At each end of an oval conveyor a slat chain turns round a wheel. The wheel and a shoe carry the slats' inner halves. Your part carries the outer halves through the half turn.

Datum: the wheel's axis, and the level of the straight tracks' underside.

- The housing is 2 mm sheet, bent to an inside radius of 163 mm, with straight legs back to 162 behind the axis. The straight tracks begin 2.5 further back. At one end of the conveyor the housing slides out by up to 25 to tension the chain, which widens that gap to as much as 27.5.
- It has seven 9 mm holes, 10 up: on each leg 30 and 95 behind the axis, and on the bend straight ahead and at 70° to either side.
- The slats' underside runs at 40, and their ends reach out to 162.8. The chain's links run below them, out to a radius of 133.5.
- A cross rib supports the legs from below, 58 behind the axis.

The chain runs dry at 243 mm/s with about 1 kg of product on each carrier, and is hosed daily. Yearly need: 120.

Slats must slide round the bend without meeting a step, so the whole half turn is one hairpin with no joint in it. UHMW-PE lets them run dry and doesn't mind the hose. The piece is routed from 40 mm sheet: the sheet's thickness gives the running height, and only the outline, the threads and the ends' chamfers are cut.

The outer radius of 163 lies against the housing, which holds the shape. The inner radius is 135, which keeps 1.5 mm from the links. That leaves a band 28 wide under the slats' outer ends. Straight legs run back 162, to the gap before the straight tracks.

The upper edge of both ends has a chamfer of 1.5 mm at 45°, across the full width of the band. A slat that dips in the gap, or comes from a track that lies slightly lower, would catch on a square edge. The chamfer lifts one that comes in up to 1.5 mm low.

Seven M8 threads go in from outside, 10 above the underside. They are 22 deep, so 6 mm of the band stay whole behind them and the inner face has no holes. They are tapped in a jig, since three of them point along radii.

The part in build123d (millimetres):

```python
"""Curve track. Origin: on the wheel's axis, 122 below the straight tracks' underside; the legs run back toward -x."""

import math
from build123d import *

X, Y, Z = Vector(1, 0, 0), Vector(0, 1, 0), Vector(0, 0, 1)
SIDES = (-1, 1)
CUT = Mode.SUBTRACT


def at(point, way=Z, x=None):
    """The place whose z axis points along way, and whose x axis along x."""
    return Plane(Vector(point), x_dir=x or (Y if abs(Vector(way).X) > 0.9 else X), z_dir=way).location


def circle(d, z=0, x=0, y=0, angles=(45, 135, 225, 315)):
    """The points of a bolt circle about (x, y)."""
    return [(x + d / 2 * math.cos(math.radians(a)), y + d / 2 * math.sin(math.radians(a)), z) for a in angles]


def outline(points):
    """A face through corners (u, v) or (u, v, radius)."""
    corners, ends = [Vector(p[0], p[1]) for p in points], []
    for k, (p, here) in enumerate(zip(points, corners)):
        if len(p) < 3 or not p[2]:
            ends.append([here])
            continue
        back, ahead = (corners[k - 1] - here).normalized(), (corners[(k + 1) % len(points)] - here).normalized()
        half = math.acos(back.dot(ahead)) / 2
        leg = p[2] / math.tan(half)
        ends.append([here + back * leg, here + (back + ahead).normalized() * (p[2] / math.sin(half) - p[2]), here + ahead * leg])
    edges = []
    for before, this in zip(ends[-1:] + ends, ends):
        if (this[0] - before[-1]).length > 1e-6:
            edges.append(Edge.make_line(before[-1], this[0]))
        if len(this) == 3:
            edges.append(Edge.make_three_point_arc(*this))
    return Face(Wire(edges))


def prism(axis, points, a, b, mode=Mode.ADD):
    """An outline extruded from a to b along an axis. Its corners are (y, z) for X, (x, z) for Y and (x, y) for Z."""
    plane, way = {"X": (Plane.YZ, X), "Y": (Plane.XZ, Y), "Z": (Plane.XY, Z)}[axis]
    extrude(Pos(way * min(a, b)) * plane.location * outline(points), abs(b - a), dir=way, mode=mode)


def boss(points, way, d, length, mode=Mode.ADD):
    """Round bosses that rise from the points along way."""
    with Locations(*[at(p, way) for p in points]):
        Cylinder(d / 2, length, align=(Align.CENTER, Align.CENTER, Align.MIN), mode=mode)


def drill(points, way, d, depth):
    """Holes that go in at the points along way; tapped holes are drawn at the thread's diameter."""
    boss(points, way, d, depth, CUT)


LOOP_R = 165
SIDE_T = 2
SEAM = 162
INNER_R = LOOP_R - SIDE_T
TRACK_Z = 122
TRACK_TOP = 162
TRACK_W = 83
TRACK_GROOVE = 27
TRACK_TAP = 22
TRACK_LEAD = 1.5
TRACK_SCREW_Z = 132
CURVE_SCREWS, CURVE_ANGLES = (95, 30), (-70, 0, 70)


def hairpin(inner, outer):
    """A band round a wheel, with legs back to the seam."""
    return [(-SEAM, -outer), (outer, -outer, outer), (outer, outer, outer), (-SEAM, outer), (-SEAM, inner), (inner, inner, inner), (inner, -inner, inner), (-SEAM, -inner)]


def curve_screws():
    """Place and outward way of the screws into a curve track."""
    straight = [(Vector(-x, s * LOOP_R, TRACK_SCREW_Z), s * Y) for s in SIDES for x in CURVE_SCREWS]
    return straight + [(Vector(p), Vector(*p[:2]).normalized()) for p in circle(2 * LOOP_R, TRACK_SCREW_Z, angles=CURVE_ANGLES)]


with BuildPart() as strip:
    prism("Z", hairpin(INNER_R - (TRACK_W - TRACK_GROOVE) / 2, INNER_R), TRACK_Z, TRACK_TOP)
    prism("Y", [(-SEAM, TRACK_TOP), (TRACK_LEAD - SEAM, TRACK_TOP), (-SEAM, TRACK_TOP - TRACK_LEAD)], -INNER_R, INNER_R, CUT)  # the chamfer that leads the slats onto the legs
    for p, way in curve_screws():
        drill([p], -way, 8, TRACK_TAP + SIDE_T)

result = strip.part
```
